Hot sources and arsenic vapour must be kept off the half-ball bottom, 235 mm in inside radius, of a crystal-growth chamber at 5e-11 mbar, by a water-cooled lining baked at 200 °C; 12 are needed a year. From the ball's centre, a nitrogen panel at 77 K starts 10 mm above and must not be touched, and the wafer's centre lies 100 mm above: eight sources 62 mm across can aim at it 40° off vertical, every 45° from azimuth -120°, and two more 18° off at 127.5° and 307.5°. Eight 8 mm shutter shafts can enter toward the ball's centre, 9° below level and 22.5° round from the sources, a pyrometer looks up the axis through a 35.1 mm bore, three 8 mm support pins stand 32° off the downward axis at 37.5°, 172.5° and 262.5°, and an 8 mm water tube runs round the outside, its inner side 210 mm from the centre.

The lining follows the ball it protects: a half ball of 210 mm outside radius, spun from 304L with a 4 mm wall. This leaves 25 mm to the chamber, enough for the 8 mm water tube. The wall carries heat sideways to that tube.

A straight rim 4 mm high continues the bowl upward and stops 6 mm below the nitrogen panel, so no heat is conducted into the panel.

Ten openings of 66 mm leave 2 mm round each source. Their axes meet at the wafer, 100 mm above the bowl's centre, so they cut the wall at a slant and are bored on five axes after spinning. Holes made before it would be pulled out of shape.

Eight 14 mm holes leave 3 mm round the shutter shafts, which must turn freely. The pyrometer looks through 34.1 mm at the bottom. Three 8.1 mm holes take the support pins, which are welded in.

The part in FreeCAD (millimetres):

```python
"""Source shroud. Lines the head, and ends short of the cryopanel; its own coil cools it."""

import FreeCAD as App
import Part
from FreeCAD import Vector
from math import cos, radians, sin

TUBE = {40: 38.1, 63: 70}
WELD_GAP = 0.2
STUBS = {25: 52, 40: 52, 63: 60}  # the tubes of the short ports, which are one piece with their flanges
SEAM_Z = 1270
WAFER_Z = 1370
CRYO_Z = (1280, 1625)
SHROUD_R, SHROUD_WALL, SHROUD_GAP, SHROUD_FOOT_D, SHROUD_FOOT_TILT, SHROUD_FOOT_AZIMUTHS = 210, 4, 6, 8, 32, (37.5, 172.5, 262.5)
SOURCE_TILT = 40
SOURCE_REACH = 490
SOURCE_AZIMUTHS = [-120 + 45 * k for k in range(8)]
SHUTTER_LEAD = 22.5
SHUTTER_DIP = 9
SHUTTER_REACH = 290
Z = Vector(0, 0, 1)


def heading(azimuth, rise=0):
    """The unit vector at that angle from +x and above the horizontal."""
    return Vector(cos(radians(azimuth)) * cos(radians(rise)), sin(radians(azimuth)) * cos(radians(rise)), sin(radians(rise)))


def port(size, start, way, reach, length=None):
    """Flange, the centre of its sealing plane, the way it looks, length of its tube."""
    return size, start + way * reach, way, length or STUBS[size]


WAFER_CENTRE = Z * WAFER_Z
HEAD_CENTRE = Z * SEAM_Z
SOURCE_PORTS = [port(63, WAFER_CENTRE, heading(a, SOURCE_TILT - 90), SOURCE_REACH, 195) for a in SOURCE_AZIMUTHS]
SPARE_SOURCE_PORTS = [port(63, WAFER_CENTRE, heading(a, -72), 380) for a in (127.5, 307.5)]
SHUTTER_PORTS = [port(25, HEAD_CENTRE, heading(a + SHUTTER_LEAD, -SHUTTER_DIP), SHUTTER_REACH) for a in SOURCE_AZIMUTHS]
PYROMETER_PORT = port(40, HEAD_CENTRE, Z * -1, 290)
SHROUD_FEET = [(way * (SHROUD_R - SHROUD_WALL), way) for way in (heading(a, SHROUD_FOOT_TILT - 90) for a in SHROUD_FOOT_AZIMUTHS)]  # from the head's centre
HEAD_PORTS = [*SOURCE_PORTS, *SPARE_SOURCE_PORTS, *SHUTTER_PORTS, PYROMETER_PORT]


def disc(d, z0, z1, origin, way):
    """A round boss at the origin, from z0 to z1 along that way."""
    return Part.makeCylinder(d / 2, z1 - z0, origin + way * z0, way)


def half_ball(r, rim):
    """A solid half ball below the origin, with a straight rim above it."""
    ball = Part.makeSphere(r, Vector(0, 0, 0), Z, -90, 0, 360)
    return ball.fuse(Part.makeCylinder(r, rim)).removeSplitter()


def bowl(r, wall, rim):
    """A half ball below the origin, with a straight rim above it."""
    return half_ball(r, rim).cut(half_ball(r - wall, rim))


def shroud_hole(p):
    return 14 if p in SHUTTER_PORTS else TUBE[p[0]] - 4


part = bowl(SHROUD_R, SHROUD_WALL, CRYO_Z[0] - SHROUD_GAP - SEAM_Z)
for p in HEAD_PORTS:
    size, origin, way, length = p
    part = part.cut(disc(shroud_hole(p), -length - 60, 0, origin - HEAD_CENTRE, way))
for origin, way in SHROUD_FEET:
    part = part.cut(disc(SHROUD_FOOT_D + WELD_GAP / 2, -1, SHROUD_WALL + 1, origin, way))

result = part.removeSplitter()
Part.show(result)
```
